- Each end of a low indoor vehicle needs an upright edge that carries its bumper and corner lights. 600 a year.
- Datum: vehicle centre at floor level, y towards the end, z up.
- Floor plate: z 27 to 33. Its edge runs at x = ±412, round R112 corners, into an R762 end that reaches y = 559.
- Bumper: its back is z 27 to 54, from y = 255 right round the end. At y = 238, z = 42 each of its ends has a lug for an M4 screw.
- Lights: backs z 56 to 79, from y = 255 round each corner to 25° off the middle, seen from the end arc's centre.
- Leads pass inwards at 26° each side at z = 67.5, and on the right, seen from outside the end, also at z = 42. Their plugs need 12 mm.
- Drive wheel: 100 mm radius, axle at y = 0. On an uneven floor it rises or sinks up to 9 mm against the floor plate, and shifts up to 1 mm along y. Keep clear of it.
- Load: 350 N on the bumper at creeping speed.

A strip that follows the floor plate's edge can be cut flat and rolled, so I use 3 mm S235, welded to that edge. The rolls need a flat between two radii, so 5.5 mm of straight lies between the R115 corner and the R765 end, measured outside.

The strip starts flush with the floor plate's underside at z = 27. It rises to 60 where only the bumper needs a back, and to 82 behind the lights. If 350 N falls on 100 mm of strip about 10 mm above the floor plate, the stress is 3,500/(100 × 3²/6) = 23 MPa.

The sides end at y = 104. At z = 60 the wheel reaches only 92, so 12 mm stays free on a level floor. With the wheel 9 mm lower and 1 mm nearer it reaches 96, and 8 mm stays free. Three 12 mm holes pass the leads with their plugs on. The bumper's end screws go into M4 threads cut straight through the sheet, about four turns each. The edges are broken by hand, as the piece is too large to tumble.

The part in OpenSCAD (millimetres):

```openscad
// Skirt. Here the end points to -y, so the brief's x and y both change sign.

$fn = 96;
eps = 0.01;

function polar(r, angle) = r * [cos(angle), sin(angle)];

LEAD_HOLE = 12;
HALF_WIDTH = 430;
HALF_LENGTH = 577;
END_R = 780;
END_ANGLE = 27;
CORNER_R = 130;
END_CENTRE = END_R - HALF_LENGTH;
JOIN_FLAT = (HALF_WIDTH - CORNER_R - (END_R - CORNER_R) * sin(END_ANGLE)) / cos(END_ANGLE);  // the rolls need a flat between two radii
CORNER = [HALF_WIDTH - CORNER_R, END_CENTRE - (END_R - CORNER_R) * cos(END_ANGLE) + JOIN_FLAT * sin(END_ANGLE)];
GROUND_CLEARANCE = 27;
LIGHT_START = 255;
LIGHT_LOW = 56;
LIGHT_TOP = 79;
FASCIA_BACK = 12;
FASCIA_ANGLE = 25.1;
FASCIA_R = END_R - FASCIA_BACK;
SKIRT_BACK = 15;
SKIRT_T = 3;
SKIRT_START = 104;
SKIRT_LOW_TOP = 60;
SKIRT_HIGH_TOP = 82;
BUMPER_Z = 42;
LIGHT_Z = (LIGHT_LOW + LIGHT_TOP) / 2;
BUMPER_SCREW_Y = -238;
SKIRT_LEADS = [[26, LIGHT_Z], [-26, LIGHT_Z], [26, BUMPER_Z]];  // holes for the leads of the lights and the bumper

function arc(centre, r, from, to) =
    [for (i = [0:$fn]) centre + polar(r, from + (to - from) * i / $fn)];

// A place 3 mm outside the strip's end arc, z pointing inwards.
module on_fascia(angle, z) {
    translate([0, END_CENTRE, z])
        rotate(angle)
            translate([0, -FASCIA_R, 0])
                rotate([-90, 0, 0])
                    children();
}

// The front part of the plan, at a set-back, from y = -start forwards.
module plan(back, start) {
    polygon(concat(
        [[HALF_WIDTH - back, -start]],
        arc(CORNER, CORNER_R - back, 0, END_ANGLE - 90),
        arc([0, END_CENTRE], END_R - back, END_ANGLE - 90, -END_ANGLE - 90),
        arc([-CORNER[0], CORNER[1]], CORNER_R - back, -END_ANGLE - 90, -180),
        [[-(HALF_WIDTH - back), -start]]
    ));
}

difference() {
    translate([0, 0, GROUND_CLEARANCE])
        linear_extrude(SKIRT_HIGH_TOP - GROUND_CLEARANCE)
            plan(SKIRT_BACK, SKIRT_START);
    linear_extrude(SKIRT_HIGH_TOP + eps)
        plan(SKIRT_BACK + SKIRT_T, 0);

    // it stays high only behind the lights
    translate([0, 0, SKIRT_LOW_TOP])
        linear_extrude(SKIRT_HIGH_TOP) {
            translate([0, END_CENTRE])
                polygon([
                    [0, 0],
                    polar(2 * END_R, -90 - FASCIA_ANGLE),
                    polar(2 * END_R, FASCIA_ANGLE - 90)
                ]);
            square([2 * HALF_WIDTH, 2 * (LIGHT_START - 15)], center = true);
        }

    for (lead = SKIRT_LEADS)
        on_fascia(lead[0], lead[1])
            cylinder(d = LEAD_HOLE, h = 10);

    translate([0, BUMPER_SCREW_Y, BUMPER_Z])
        rotate([0, 90, 0])
            cylinder(d = 4, h = 2 * HALF_WIDTH, center = true);
}
```
